- Stiffens the 3 mm steel deck of a remotely driven carrier where its two antennas stand.
- Datum: the taller antenna's centre; x to one side, y to the rear.
- Second antenna at (28, -19).
- Both have a 16 mm threaded neck, 22 long, that passes through pad and deck. Below the deck it needs 5 for a nut and 7 for a cable plug.
- Their feet are 26 and 22 across and seal on the upper face.
- The taller one stands 730 high. Branches drag on it; allow 30 N at the tip, 22 N m at the foot.
- Room: the deck's rear edge at y = 50; a charging socket's flange from x = 101.
- Rain, and loads sliding past.
- 30 a year.

A 3 mm deck alone would flex round each foot whenever a branch pulls with 22 N m. I weld a plate on top, so the antennas are clamped through 8 mm of steel and the load goes into the deck round the plate's whole edge.

The necks limit the thickness. They are 22 mm long, and nut and plug need 12, so deck and pad may take 10. A 5 mm pad uses 8 and leaves 2 mm in hand.

It measures 82 × 58 mm with 6 mm corners. Both feet lie fully on it, with at least 7 mm of flat round them, so each seal has an even face. One plate for both keeps the edge weld short and leaves no dirt trap between two small ones.

S235 welds well to the deck and is painted with it. The blank and its two 16.3 mm holes are laser cut in one go.

The model, in FreeCAD:

```python
"""Antenna pad. The origin is the middle of its underside, and the taller antenna's hole lies at (-19, 9) from it.

MAST_AT (the taller antenna), WHIP_AT and ANTENNA_PAD_AT are places on the vehicle, with x and y pointing as in the brief.
"""

import FreeCAD as App
import Part
from FreeCAD import Vector

MAST_AT, WHIP_AT = (-28, 498), (0, 479)
ANTENNA_PAD, ANTENNA_PAD_AT = (82, 58, 5), (-9, 489)  # the raised plate that both stand on
ANTENNA_HOLE = 16

length, width, thickness = ANTENNA_PAD
pad = Part.makeBox(length, width, thickness, Vector(-length / 2, -width / 2, 0))
pad = pad.makeFillet(6, [e for e in pad.Edges if e.BoundBox.ZLength > thickness / 2])

for x, y in (MAST_AT, WHIP_AT):
    at = Vector(x - ANTENNA_PAD_AT[0], y - ANTENNA_PAD_AT[1], -1)
    pad = pad.cut(Part.makeCylinder(ANTENNA_HOLE / 2 + 0.15, thickness + 2, at))

result = pad
Part.show(result)
```
